Where a drone's leads pass from its controller drum into the hollow arm, something must keep rain out, take a pull on the leads and hold two power pins for the circuit board.

Datum: motor axis and arm axis cross at zero; y runs along the arm. The window is a round-ended slot, 22 x 6 mm, centred at z 2.3, with its outer face at y 36.5. The drum's inner wall has a radius of about 32 mm. The leads run at z 2.3: two of 3.5 mm at x -8 and -1.2, one of 3.6 mm at x 7.3. The 3 mm pins point down at y 26.2 on the two power leads; their heads are 4.8 mm across and 3.8 mm high, centred on the lead. The board's top is at z -0.5, and a flat on the roof at z 5.4. Plugging the board on pushes the pins up. The leads are fed out from the drum. 5,000 a year.

Sealing a slot and three leads at once calls for rubber, and pressed silicone stays soft in the cold. The plug is 22.6 x 6.6 mm, so the window squeezes it by 0.3 mm all round. The lead holes match the leads, which are bonded in with silicone.

It goes in from the drum. A 27 mm flange, curved to the drum's wall, overlaps the window by 2.5 mm at each end, so a pull on the leads seats it harder. A small barb under the nose hooks behind the outer face and stops it falling back.

A block on the inner side holds the pins. They slide into two T-slots from the drum's middle, and a pull on a lead draws its pin against the closed end. The block reaches up to z 5.4, so the push of the board goes through 1.2 mm of silicone into the roof. Its foot stays 0.2 mm above the board.

CAD program (CadQuery, mm):

```python
"""Harness grommet. Zero is where the motor's axis crosses the arm's; y runs out along the arm and z up. It goes in from the drum, so a pull on the leads seats its flange; its block carries the power pins."""

import cadquery as cq

LEAD_IN = 0.3
DRUM_HALF = 8.6
ROOM_R = 32.2
ROOF = 2
ROOF_BOSS = 1.2
BOARD_LEVEL = 6.5
WINDOW, WINDOW_Y, HARNESS_Z = (22, 6), 36.5, 2.3
GROMMET_SQUEEZE = 0.3  # a fifth of the silicone above and below the leads
BOARD_T = 1.6
POWER_D = 3.5
SIGNAL_D = 3.6
PLUS_X = -8
MINUS_X = -1.2
SIGNAL_X = 7.3
POWER_Y = 26.2
POWER_PADS = ((PLUS_X, POWER_Y), (MINUS_X, POWER_Y))
PIN_D = 3
PIN_HEAD = 4.8
PIN_HEAD_HIGH = 3.8
HARNESS_FLANGE, HARNESS_FACE, HARNESS_NOSE, BLOCK_FACE, BLOCK_WALL = 27, 27.5, 2, 23, 1.4
BLOCK_LOW, BLOCK_TOP = BOARD_LEVEL + BOARD_T + 0.2 - DRUM_HALF, DRUM_HALF - ROOF - ROOF_BOSS
BLOCK_X, BLOCK_W = (PLUS_X + MINUS_X) / 2, MINUS_X - PLUS_X + PIN_HEAD + 2 * BLOCK_WALL


def across_arm(y, z=0):
    """The plane square to the arm at y, facing out along the arm."""
    return cq.Plane(origin=(0, y, z), xDir=(1, 0, 0), normal=(0, 1, 0))


wall, nose = ROOM_R - 0.3, WINDOW_Y + HARNESS_NOSE
side = HARNESS_Z - WINDOW[1] / 2 - GROMMET_SQUEEZE
room = cq.Workplane("XY").circle(wall).extrude(DRUM_HALF, both=True)

# Plug, with a barb that hooks behind the drum's wall
plug = (
    cq.Workplane(across_arm(HARNESS_FACE, HARNESS_Z))
    .slot2D(*(size + 2 * GROMMET_SQUEEZE for size in WINDOW))
    .extrude(nose - HARNESS_FACE)
    .faces(">Y")
    .edges()
    .chamfer(GROMMET_SQUEEZE + 2 * LEAD_IN)
)
barb = (
    cq.Workplane("YZ")
    .polyline([(WINDOW_Y + 0.1, side + 0.5), (WINDOW_Y + 0.1, side - 0.5), (nose - 0.8, side + 0.1), (nose - 0.8, side + 0.5)])
    .close()
    .extrude(WINDOW[0] / 4, both=True)
)
plug = plug.union(barb).cut(room)

# Flange and block
flange, block = (
    cq.Workplane("XY", origin=(x, y, BLOCK_LOW)).box(wide, ROOM_R, BLOCK_TOP - BLOCK_LOW, centered=(True, False, False))
    for x, y, wide in ((0, HARNESS_FACE, HARNESS_FLANGE), (BLOCK_X, BLOCK_FACE, BLOCK_W))
)
grommet = plug.union(flange.union(block).intersect(room))

# T-slots for the pins, and holes for the leads
for wide, low in ((PIN_HEAD, HARNESS_Z - PIN_HEAD_HIGH / 2), (PIN_D, BLOCK_LOW)):
    slots = (
        cq.Workplane("XY", origin=(0, 0, low))
        .pushPoints([(x, BLOCK_FACE) for x, y in POWER_PADS])
        .slot2D(2 * (POWER_Y - BLOCK_FACE) + wide, wide, 90)
        .extrude(HARNESS_Z + PIN_HEAD_HIGH / 2 - low)
    )
    grommet = grommet.cut(slots)
leads = (
    cq.Workplane(across_arm(POWER_Y, HARNESS_Z))
    .pushPoints([(PLUS_X, 0), (MINUS_X, 0)])
    .circle(POWER_D / 2)
    .pushPoints([(SIGNAL_X, 0)])
    .circle(SIGNAL_D / 2)
    .extrude(nose - POWER_Y)
)

result = grommet.cut(leads)
```
